This is the case for the controller board of a beach robot. It stands on an aluminium shelf inside a body that is open below, so damp, salty air and fine sand reach it.

- Board: 90 × 140 mm, with four M3 holes at 80 × 130 mm. It needs 6 mm of space underneath, and has plugs along both long edges.
- Six cable entries with M20 glands, whose nuts are 30 mm across corners: four on the side facing the rear, two on the side facing forward.
- The neighbours leave 150 × 210 mm of floor for the case. Above the floor, glands and cables may reach 30 mm beyond that to the rear and the front.
- The shelf takes M5 screws, which must be reachable from above before the lid goes on.
- A lid frame, made to suit, closes the top.
- Target IP65; the shelf shakes at up to 25 Hz.
- 30 a year.

At 30 a year a folded box costs no tooling, and it can be sized round the board. It is 2 mm 5052 aluminium, 130 × 190 × 60 mm, cut and folded from one blank, with the four corners welded tight. The top edge is left plain for the lid frame.

Between the board's long edges and the walls there is 18 mm, for the glands' threads and nuts. The 20.3 mm gland holes sit 34 mm up, so the nuts clear the board and cables come down onto the plugs. Four at 36 mm pitch fit the rear wall with 6 mm between nuts; the front wall has two.

The shelf screws go through four holes at 100 × 166 mm. They lie beyond the board's ends, so the box can be removed with the board in place. These holes need sealing screws to reach IP65. Four 4.2 mm holes take pressed-in standoffs for the board. These go right through the floor, so threadlocker must seal them and their screws.

CAD program (build123d, mm):

```python
"""Control box."""

import math
from functools import cache
from build123d import *

SIDES = (-1, 1)
COVER_T = 2  # aluminium panels, covers and boxes
CREASE_R = 16
LUG_T = 10
BOX = (130, 190, 60)
GLAND_Y, GLAND_Z = {-1: (-54, -18, 18, 54), 1: (-30, 30)}, 34  # in the box's rear and front walls
BOARD_HOLES = (80, 130)
CLEAR = {3: 3.4, 4: 4.5, 5: 5.5, 6: 6.6, 8: 9, 10: 11, 12: 13.5, 16: 17}


def facing(point, normal, x=None):
    """A place whose Z points along normal."""
    x = x or ((0, 1, 0) if abs(Vector(normal).normalized().X) > 0.99 else (1, 0, 0))
    x = Vector(x) - Vector(normal).normalized() * Vector(x).dot(Vector(normal).normalized())
    return Plane(point, x_dir=x, z_dir=normal).location


def corners(a, b):
    return [(i * a / 2, j * b / 2) for i in SIDES for j in SIDES]


def drill(d, places, depth=LUG_T):
    """Holes in the part being built, reaching depth to both sides of each place."""
    with Locations(*places):
        Cylinder(d / 2, 2 * depth, mode=Mode.SUBTRACT)


def folded(t, *facets, r=None):
    """Sheet of thickness t behind flat facets given by their corners, bent to an inside radius of r or t; a slight crease is rounder.
    Each facet is bent from the first earlier one that it shares an edge with; other shared edges are seams."""
    # Seams and corner reliefs are welded shut and ground; they are drawn as cut
    facets = [[Vector(p) for p in facet] for facet in facets]
    radius = lambda angle: CREASE_R if angle < 10 else r or t
    edges = lambda facet: list(zip(facet, facet[1:] + facet[:1]))
    find = lambda facet, a, b: next((k for k, (p, q) in enumerate(edges(facet)) if (p - a).length + (q - b).length < 0.001), None)
    parent = {}
    for i in range(1, len(facets)):
        parent[i] = next(j for j in range(i) for a, b in edges(facets[i]) if (find(facets[j], a, b), find(facets[j], b, a)) != (None, None))
        if any(find(facets[parent[i]], a, b) is not None for a, b in edges(facets[i])):
            facets[i].reverse()
    normals = [sum((a.cross(b) for a, b in edges(facet)), Vector()).normalized() for facet in facets]
    flats, meets = [], {}
    for i, facet in enumerate(facets):
        lines = []
        for k, (a, b) in enumerate(edges(facet)):
            way, setback = (b - a).normalized(), 0
            for j in (j for j, other in enumerate(facets) if find(other, b, a) is not None):
                angle, convex = normals[i].get_angle(normals[j]), normals[i].cross(normals[j]).dot(way) > 0
                bend = j == parent.get(i) or i == parent.get(j)
                setback = (convex * t + bend * radius(angle)) * math.tan(math.radians(angle / 2)) + (0 if bend else 0.15)
                meets[i, k] = (j, find(facets[j], b, a), angle, convex)
            lines.append((a + normals[i].cross(way) * setback, way))
        flats.append([p + u * ((q - p).cross(v).dot(normals[i]) / u.cross(v).dot(normals[i])) for (p, u), (q, v) in zip(lines[-1:] + lines, lines)])
    solids = [Solid.extrude(Face(Wire.make_polygon(flat)), normal * -t) for flat, normal in zip(flats, normals)]
    for (i, k), (j, m, angle, convex) in meets.items():
        if parent.get(j) == i:
            (a, b), (c, d), n = edges(flats[i])[k], edges(flats[j])[m], normals[i]
            way = (b - a).normalized()
            relief = [t * ((i, (k + s) % len(flats[i])) in meets or (j, (m - s) % len(flats[j])) in meets) for s in SIDES]
            a, b = a + way * (max(0, (d - a).dot(way)) + relief[0]), b + way * (min(0, (c - b).dot(way)) - relief[1])
            axis = Axis(a - n * (t + radius(angle)), way) if convex else Axis(a + n * radius(angle), -way)
            solids.append(Solid.revolve(Face(Wire.make_polygon([a, b, b - n * t, a - n * t])), angle, axis))
    return solids[0].fuse(*solids[1:], tol=0.0001).clean()


def flange(a, b, way, mitre=(0, 0)):
    """The facet that stands on the edge from a to b and reaches by way; mitre shortens its free edge."""
    a, b = Vector(a), Vector(b)
    along = (b - a).normalized()
    return [a, b, b + Vector(way) - along * mitre[1], a + Vector(way) + along * mitre[0]]


def level(x0, x1, half, z):
    """A level facet with its metal below it."""
    return [(x0, -half, z), (x1, -half, z), (x1, half, z), (x0, half, z)]


BOX_FEET = corners(BOX[0] - 30, BOX[1] - 24)
BOX_GLANDS = [facing((side * BOX[0] / 2, y, GLAND_Z), (side, 0, 0)) for side, ys in GLAND_Y.items() for y in ys]


@cache
def make_control_box():
    floor = level(-BOX[0] / 2, BOX[0] / 2, BOX[1] / 2, 0)[::-1]
    with BuildPart() as box:
        add(folded(COVER_T, floor, *[flange(a, b, (0, 0, BOX[2])) for a, b in zip(floor, floor[1:] + floor[:1])]))
        drill(CLEAR[5], [Pos(*p) for p in BOX_FEET])
        drill(4.2, [Pos(*p) for p in corners(*BOARD_HOLES)])
        drill(20.3, BOX_GLANDS)
    return box.part


result = make_control_box()
```
